This tank holds a floor robot's clean water and forms the visible rear of its body. Positions are from the robot's centre on the floor: x forward, y left, z up, in mm.

1. Its outside continues the body: radius 199 and half width 187 at z 248, with 0.6 degrees of draft. It ends behind x 58.7.
2. Two boxes lift out upward through its middle. They fill x -132.5 to 42, y -113 to 117.5.
3. It rests on ribs at z 138.5. They are 2 wide and run along y -140 and 140 from x -90 to 38, and along x -150 from y -74 to 16 and from 48 to 74. Below z 156 it stays within radius 185 and half width 180.
4. A rim with handle and filling hole is joined on for good at z 248.
5. Valves with 12 mm threads sit in the floor at (-117, -125) and (-153, 33). They reach 3 below it, and must hang free when the tank is put down. The robot's seat lies at z 133.
6. A sensor at x 59, y -138, z 228 feels the water through the wall. At least 2 L must fit below it.
7. Staff want to see the level. 2,000 a year.

The two boxes take the middle, so the tank becomes a horseshoe round a notch that is 240 mm wide, starts at x -135 and has 50 mm corners. Below the sensor it holds 317 cm² x 6.85 cm + 207 cm² x 1.75 cm = 2.5 L. Filled to the top it holds about 3.2 L.

It is moulded in clear ABS, so the level shows. The mouth is at the top, where the full outline is open for the core, and the rim is welded on there. The walls are 3.5 mm thick, which gives the weld its land. Water 106 mm deep presses with only 1 kPa and hardly bows them.

Below z 156 a foot stands back by 15 mm and drops into the seat. The front is a nearly flat wall about 1 mm from the sensor. The floor has two 12.2 mm holes for the valves. Four feet and the pip where the melt enters, all 4 mm high, keep the valves 1 mm off a table, and still clear the robot's seat by 1.5 mm and its ribs by 6 mm or more.

The part in CadQuery (millimetres):

```python
"""Clean tank."""

import math
import cadquery as cq

SIDES = (-1, 1)  # right, left
TANK_WALL = 3.5
DRAFT = 0.6  # tall walls
SEAM = 0.6  # from SEAM_X back to the tank's front, at its top
FAR = 300  # beyond the robot
BLEND_CENTRE = 90  # the blends between arc and flat have their centres on this circle
DRUM_R, DRUM_W = 199, 187  # at the tank's top
TANK_Z, TANK_SHOULDER, TANK_TOP = 138.5, 156, 248
TANK_STEP = 15  # its foot stands back inside the seat
TANK_CORNER = 32
SEAM_X = 59  # the seam in front of the tank
NOTCH_X, NOTCH_W, NOTCH_R = -135, 120, 50  # the tank wraps round the two boxes
TANK_FEET, FOOT_H = [(x, s * y) for s in SIDES for x, y in ((-148, 88), (34, 155))], 4  # a tank that is put down stands clear of its valves
TANK_PIP = (-162, 0)  # where the melt enters; as high as the feet
OUTLET_AT, FILL_AT = (-117, -125), (-153, 33)  # valves of the clean tank
VALVE_D = 12


def slope(degrees):
    return math.tan(math.radians(degrees))


def level(z):
    return cq.Workplane("XY", origin=(0, 0, z))


def upper_drum(inset, z0, z1):
    """A circle with a flat on each side, narrowing downward; it has its true size at the tank's top."""
    grow = (z1 - TANK_TOP) * slope(DRAFT) - inset
    r, w = DRUM_R + grow, DRUM_W + grow
    # centre of a blend, and where the blend meets the arc
    cy = w - (r - BLEND_CENTRE)
    cx = math.sqrt(BLEND_CENTRE**2 - cy**2)
    ax, ay = cx * r / BLEND_CENTRE, cy * r / BLEND_CENTRE
    return (
        level(z1)
        .moveTo(-cx, -w)
        .lineTo(cx, -w)
        .tangentArcPoint((ax, -ay), relative=False)
        .tangentArcPoint((ax, ay), relative=False)
        .tangentArcPoint((cx, w), relative=False)
        .lineTo(-cx, w)
        .tangentArcPoint((-ax, ay), relative=False)
        .tangentArcPoint((-ax, -ay), relative=False)
        .tangentArcPoint((-cx, -w), relative=False)
        .close()
        .extrude(z0 - z1, taper=DRAFT)
    )


def tank_side(inset, z, top):
    """The side view behind the leaning front, from z up to the top."""
    x, lean = SEAM_X - SEAM - inset, slope(DRAFT)
    return (
        cq.Workplane("XZ")
        .polyline([(-FAR, z), (x - (TANK_TOP - z) * lean, z), (x + (top - TANK_TOP) * lean, top), (-FAR, top)])
        .close()
        .extrude(FAR, both=True)
    )


def notch(inset, z0, z1):
    """Narrows upward; it has its true size at the tank's top."""
    grow = inset + (TANK_TOP - z0) * slope(DRAFT)
    x, w, r = NOTCH_X - grow, NOTCH_W + grow, NOTCH_R + grow
    return (
        level(z0)
        .moveTo(FAR, -w)
        .lineTo(x + r, -w)
        .tangentArcPoint((-r, r))
        .lineTo(x, w - r)
        .tangentArcPoint((r, r))
        .lineTo(FAR, w)
        .close()
        .extrude(z1 - z0, taper=DRAFT)
    )


def tank_body(inset, top):
    floor = TANK_Z + inset
    side = tank_side(inset, TANK_SHOULDER + inset, top).faces("<Z").edges(">X").fillet(TANK_CORNER - inset)
    foot = upper_drum(TANK_STEP + inset, floor, top).intersect(tank_side(inset, floor, top))
    return upper_drum(inset, floor, top).intersect(side).union(foot).cut(notch(inset, floor - 1, top + 1))


valves = level(TANK_Z).pushPoints([OUTLET_AT, FILL_AT]).circle((VALVE_D + 0.2) / 2).extrude(TANK_WALL)
pip = level(TANK_Z).pushPoints([TANK_PIP]).circle(6.6 / 2).extrude(-FOOT_H, taper=2)
feet = level(TANK_Z).pushPoints(TANK_FEET).rect(2.4 - 2, 14 - 2).offset2D(1).extrude(-FOOT_H, taper=2)

result = (
    tank_body(0, TANK_TOP)
    .cut(tank_body(TANK_WALL, TANK_TOP + 1))
    .cut(valves)
    .union(pip)
    .union(feet)
)
```
